A hoist arm lifts a round vacuum lid, and this piece joins the two. The arm is a steel tube 120 mm wide whose underside runs 20 mm above the lid. The lid has four M10 threads, 20 mm deep, at 60 mm to either side of the joint's centre along the arm and 76 mm across it. The lid with its drives weighs about 180 kg, and its centre of mass lies 290 mm further out along the arm. It must hang parallel to its seat, so the joint needs adjustment for small errors of arm and post. Wrenches come from above, beside the arm. It works in air, indoors. Ten a year.

The joint has to carry and level at once, so I use bolts that pull and bolts that push. A flat plate, welded under the arm, holds both:

- four 12 mm holes over the lid's threads, loose enough for M10 bolts to stand a little askew
- four M10 threads at ±30 mm along and ±76 mm across, whose bolts press on the lid

The plate is 18 mm thick in the 20 mm space, and the 2 mm left over is the room for tilting. At 160 x 180 mm it reaches 30 mm past each side of the arm, so every bolt head can be reached from above.

The lid tips about the inner push bolts. The two outer pull bolts then carry 1,766 N × 320/90 = 6.3 kN, or 3.1 kN each, light work for M10.

S235 suits the weld, and the plain outline is laser cut, then drilled and tapped.

The part in build123d (millimetres):

```python
"""Lid pad."""

from build123d import *

HOIST_PAD_T = 20
LID_PAD_SCREWS = [(x, y) for x in (-60, 60) for y in (-76, 76)]
LEVEL_GAP, LID_PAD_HOLE, LEVEL_SCREWS = 2, 12, [(x, y) for x in (-30, 30) for y in (-76, 76)]
LID_PAD = (160, 180)
ADD, CUT = Mode.ADD, Mode.SUBTRACT
MIDDLE = [(0, 0)]
WAY = {"X": (1, 0, 0), "Y": (0, 1, 0), "Z": (0, 0, 1)}


def plane(axis, level):
    return {"X": Plane.YZ.offset(level), "Y": Plane.XZ.offset(-level), "Z": Plane.XY.offset(level)}[axis]


def boss(d, start, end, at=MIDDLE, axis="Z", mode=ADD):
    with BuildSketch(plane(axis, start)) as sketch:
        with Locations(*at):
            Circle(d / 2)
    extrude(sketch.sketch, end - start, dir=WAY[axis], mode=mode)


def bore(d, start, end, at=MIDDLE, axis="Z"):
    boss(d, start, end, at, axis, CUT)


def pad(w, h, start, end, at=MIDDLE, axis="Z", r=0, mode=ADD):
    with BuildSketch(plane(axis, start)) as sketch:
        with Locations(*at):
            if 2 * r == min(w, h):
                SlotOverall(max(w, h), min(w, h), rotation=0 if w > h else 90)
            elif r:
                RectangleRounded(w, h, r)
            else:
                Rectangle(w, h)
    extrude(sketch.sketch, end - start, dir=WAY[axis], mode=mode)


def plate(w, h, t, r=0, holes=()):
    """holes: pairs of a diameter and its places."""
    with BuildPart() as part:
        pad(w, h, 0, t, r=r)
        for d, at in holes:
            bore(d, 0, t, at)
    return part.part


result = plate(*LID_PAD, HOIST_PAD_T - LEVEL_GAP, 10, [(LID_PAD_HOLE, LID_PAD_SCREWS), (10, LEVEL_SCREWS)])
```
